The rotor shaft of a 200 W servo motor. z = 0 is the mounting face, z runs rearward.

| z | neighbour |
|---|---|
| -30 to -5 | driven hub, 14 h6, key 5 x 5 x 20 at the end, M5 end thread |
| -2.6 to 1.4 | lip seal for 15 |
| 4 to 15 | bearing 15 x 35 x 11 |
| 15.5 to 37.5 | rotor core and balance rings, bore 19, inner key 2.5 x 0.8 over z 16.5 to 36.5 |
| 47.5 to 55.5 | bearing 12 x 28 x 8, takes the thrust, with a 12 mm circlip behind |
| 59 to 64.6 | encoder hub, bore 8 |

Core and front bearing are fitted from the drive end, the rear bearing from behind. Loads: 245 N across at z -20, 70 N of thrust rearward plus 60 N of spring preload, 1.9 N m at peak, 3000 r/min. 20,000 a year.

Every seat has to run true to the others, so the shaft is turned from C45 bar and all seats are ground between centres, with narrow run-outs for the wheel. Bending is greatest at the front bearing: 245 N x 29.5 mm on 15 mm gives 22 MPa, which C45 carries easily.

Diameters rise from the drive end to a 21 mm collar at z 37.5, so core and bearing slide on and stop there or at their shoulder. The seal's track is induction-hardened against the lip and ground to 14.96 mm, so the bearing passes without scraping it. Bearing journals are 0.006 mm over size for a light press.

The core's seat is 18.97 mm, leaving 0.03 mm on the diameter for adhesive. Its keyway has its floor 8.6 mm from the axis, above the 15 mm journal, so it can run out forward without touching it. The rear bearing's inner ring lies between a shoulder on the 14 mm neck and the circlip's groove. The tail is plain, 7.99 mm, so the encoder hub can be locked at any angle.

The model, in CadQuery:

```python
"""Shaft."""

import math
import cadquery as cq

FRAME = 60
LEAD_IN = 0.4
SHAFT_TAP = (5, 4.2, 12, 15)
DRILL_POINT = 140
WAVE_H = 1.6
WAVE_Z = 2.4
FRONT_BEARING = (15, 35, 11)
FRONT_BEARING_Z = WAVE_Z + WAVE_H
REAR_BEARING = (12, 28, 8)
REAR_BEARING_Z = 47.5
FRONT_BEARING_END = FRONT_BEARING_Z + FRONT_BEARING[2]
REAR_BEARING_END = REAR_BEARING_Z + REAR_BEARING[2]
SHAFT_GROOVE_D = 11.5
SHAFT_GROOVE_W = 1.1
SHEET, SHEETS = 0.5, 40
STACK = SHEET * SHEETS
STACK_Z = 16.5
STACK_END = STACK_Z + STACK
CORE_BORE = 19
CORE_KEY_W = 2.5
RING_T = 1
SHAFT_D, SHAFT_OUT, SHAFT_STEP = 13.995, 30, -5
BEARING_FIT, CORE_PLAY = 0.006, 0.03  # interference of the bearings, bond line of the core
TRACK_D, TRACK_END = 14.96, 2.8  # the front bearing passes the seal's track without touching it
COLLAR_D, COLLAR_L, NECK_D = 21, 2.5, 14
CORE_KEYWAY_W, CORE_KEYWAY_FLOOR = CORE_KEY_W + 0.08, 8.6
TAIL_D, TAIL_END = 7.99, 64.4
KEY_W, KEY_L, KEYWAY_FLOOR = 5, 20, 4  # DIN 6885 A 5 x 5 x 20
KEYWAY_W = KEY_W - 0.03  # P9: the key is tight
SHAFT_SINK, TAIL_CENTRE = 5.6, 2.5
UNDERCUT_W, COLLAR_UNDERCUT_W, UNDERCUT_DEEP = 1, 0.5, 0.2  # run-outs for the grinding wheel


def slope(length, angle):
    return length * math.tan(math.radians(angle))


def turned(*points):
    """The solid of revolution about z of an outline of (diameter, z) points."""
    return cq.Workplane("XZ").polyline([(d / 2, z) for d, z in points]).close().revolve(360, (0, 0, 0), (0, 1, 0))


def tapped_hole(thread, drill, thread_depth, depth):
    """A blind tapped hole that goes down from z = 0."""
    return turned((0, 0), (thread, 0), (thread, -thread_depth), (drill, -thread_depth), (drill, -depth), (0, -depth - slope(drill / 2, 90 - DRILL_POINT / 2)))


JOURNAL_D, CORE_SEAT_D, REAR_JOURNAL_D = FRONT_BEARING[0] + BEARING_FIT, CORE_BORE - CORE_PLAY, REAR_BEARING[0] + BEARING_FIT
COLLAR_Z, TAIL_START = STACK_END + RING_T, REAR_BEARING_END + SHAFT_GROOVE_W + 1.2
COLLAR_END = COLLAR_Z + COLLAR_L
SHAFT_FRONT = [(SHAFT_D - 1.2, -SHAFT_OUT), (SHAFT_D, -SHAFT_OUT + 0.6), (SHAFT_D, SHAFT_STEP), (TRACK_D, SHAFT_STEP + 1.2), (TRACK_D, TRACK_END), (JOURNAL_D, TRACK_END + LEAD_IN),
               (JOURNAL_D, FRONT_BEARING_END), (CORE_SEAT_D - 0.6, FRONT_BEARING_END), (CORE_SEAT_D, FRONT_BEARING_END + LEAD_IN), (CORE_SEAT_D, COLLAR_Z), (COLLAR_D, COLLAR_Z)]
SHAFT_REAR = [(COLLAR_D, COLLAR_END), (NECK_D, COLLAR_END + 2), (NECK_D, REAR_BEARING_Z),
              (REAR_JOURNAL_D, REAR_BEARING_Z), (REAR_JOURNAL_D, TAIL_START - LEAD_IN), (REAR_JOURNAL_D - 0.6, TAIL_START), (TAIL_D, TAIL_START), (TAIL_D, TAIL_END - LEAD_IN),
              (TAIL_D - 2 * LEAD_IN, TAIL_END)]
FRONT_GROOVES = [(JOURNAL_D - 2 * UNDERCUT_DEEP, FRONT_BEARING_END - UNDERCUT_W, FRONT_BEARING_END), (CORE_SEAT_D - 2 * UNDERCUT_DEEP, COLLAR_Z - COLLAR_UNDERCUT_W, COLLAR_Z)]
REAR_GROOVES = [(TAIL_D - 2 * UNDERCUT_DEEP, TAIL_START, TAIL_START + UNDERCUT_W), (SHAFT_GROOVE_D, REAR_BEARING_END, REAR_BEARING_END + SHAFT_GROOVE_W),
                (REAR_JOURNAL_D - 2 * UNDERCUT_DEEP, REAR_BEARING_Z, REAR_BEARING_Z + UNDERCUT_W)]

shaft = turned((0, -SHAFT_OUT), *SHAFT_FRONT, *SHAFT_REAR, (0, TAIL_END))
for floor, start, end in (*FRONT_GROOVES, *REAR_GROOVES):
    shaft = shaft.cut(turned((floor, start), (FRAME, start), (FRAME, end), (floor, end)))
shaft = shaft.cut(turned((0, TAIL_END), (TAIL_CENTRE, TAIL_END), (0, TAIL_END - slope(TAIL_CENTRE / 2, 60))))
shaft = shaft.cut(tapped_hole(*SHAFT_TAP).rotate((0, 0, 0), (1, 0, 0), 180).translate((0, 0, -SHAFT_OUT)))
shaft = shaft.cut(turned((0, -SHAFT_OUT), (SHAFT_SINK, -SHAFT_OUT), (0, -SHAFT_OUT + slope(SHAFT_SINK / 2, 60))))

keyway = (
    cq.Workplane(cq.Plane(origin=(0, KEYWAY_FLOOR, -SHAFT_OUT), xDir=(0, 0, 1), normal=(0, 1, 0)))
    .slot2D(2 * KEY_L, KEYWAY_W)
    .extrude(KEY_W)
)
core_keyway = (
    cq.Workplane(cq.Plane(origin=(0, CORE_KEYWAY_FLOOR, STACK_Z), xDir=(0, 0, 1), normal=(0, 1, 0)))
    .slot2D(2 * STACK + CORE_KEYWAY_W, CORE_KEYWAY_W)
    .extrude(COLLAR_D / 2)
)

result = shaft.cut(keyway).cut(core_keyway)
```
